Conveyor rollers on a small transport robot turn on fixed shafts between two sheet side frames, 450 mm apart inside. Each roller has a 6001 ball bearing (bore 12 mm, width 8 mm) at either end, whose inner ring lies from 6 to 14 mm off the frame. An M8 x 16 screw through each frame, 1.9 mm thick, holds the shaft; at one place a 4.8 mm plate lies under its head too. The roller may carry 330 N, and should keep a little end play. Make 1,200 a year for dry indoor use.

The shaft stands still and carries its load close to the frames: 165 N on each bearing, 10 mm from the end. That is 1.65 N m. The weakest section is the 12 mm seat with the M8 thread inside, about 135 mm³, so the stress is near 12 MPa. Free-cutting steel is ample, and it suits 1,200 pieces a year in the lathe.

I start from 14.287 mm bar, so its own surface forms the shoulders behind the bearings. Each end is turned to 11.97 mm over 14.2 mm and tapped in the same chucking; 5 µm of zinc all round then bring the seat to the 11.98 mm drawn. The inner ring slips on by hand, and each shoulder stands 0.2 mm clear of its bearing, which gives the roller its end play.

The length is exactly 450 mm, so the tightened shaft also spaces the frames. The M8 threads are 16 mm deep, more than any of the screws reaches. Zinc plating protects the bar.

CAD program (build123d, mm):

```python
"""Roller shaft."""

from functools import cache
from build123d import *

END_THREAD = 16  # depth of M8 in the end of a bar
LANE = 450
SHAFT_BAR = 14.287
BEARING_BORE = 12
JOURNAL = 14
JOURNAL_PLAY = 0.02
END_FLOAT = 0.2
HIGH = (Align.CENTER, Align.CENTER, Align.MAX)
PITCH = {3: 0.5, 4: 0.7, 5: 0.8, 6: 1, 8: 1.25, 10: 1.5, 12: 1.75}


def half_section(points):
    """Half section of a round piece, as (radius, z), ready to revolve about z."""
    with BuildSketch(Plane.XZ) as sketch:
        with BuildLine():
            Polyline(*points, close=True)
        make_face()
    return sketch.sketch


def tapped(d, spots, depth, plane):
    """Blind threads that go in from the plane, with the tap drill's run-out."""
    with Locations(plane), Locations(*spots):
        Cylinder(d / 2, depth, align=HIGH, mode=Mode.SUBTRACT)
        Cylinder(round(d - PITCH[d] + 0.01, 1) / 2, depth + 3 * PITCH[d], align=HIGH, mode=Mode.SUBTRACT)


def facing(at, way, x=None):
    """The place at a point whose z points the given way."""
    return Plane(at, x_dir=x, z_dir=way)


UP = (0, 0, 1)
DOWN = (0, 0, -1)


@cache
def make_roller_shaft():
    seat, shoulder = (BEARING_BORE - JOURNAL_PLAY) / 2, JOURNAL + END_FLOAT
    end = [(0, 0), (seat - 0.3, 0), (seat, 0.3), (seat, shoulder), (SHAFT_BAR / 2, shoulder)]
    with BuildPart() as shaft:
        revolve(half_section(end + [(r, LANE - z) for r, z in end[::-1]]), Axis.Z)
        tapped(8, [(0, 0)], END_THREAD, facing((0, 0, 0), DOWN))
        tapped(8, [(0, 0)], END_THREAD, facing((0, 0, LANE), UP))
    return shaft.part


result = make_roller_shaft()
```
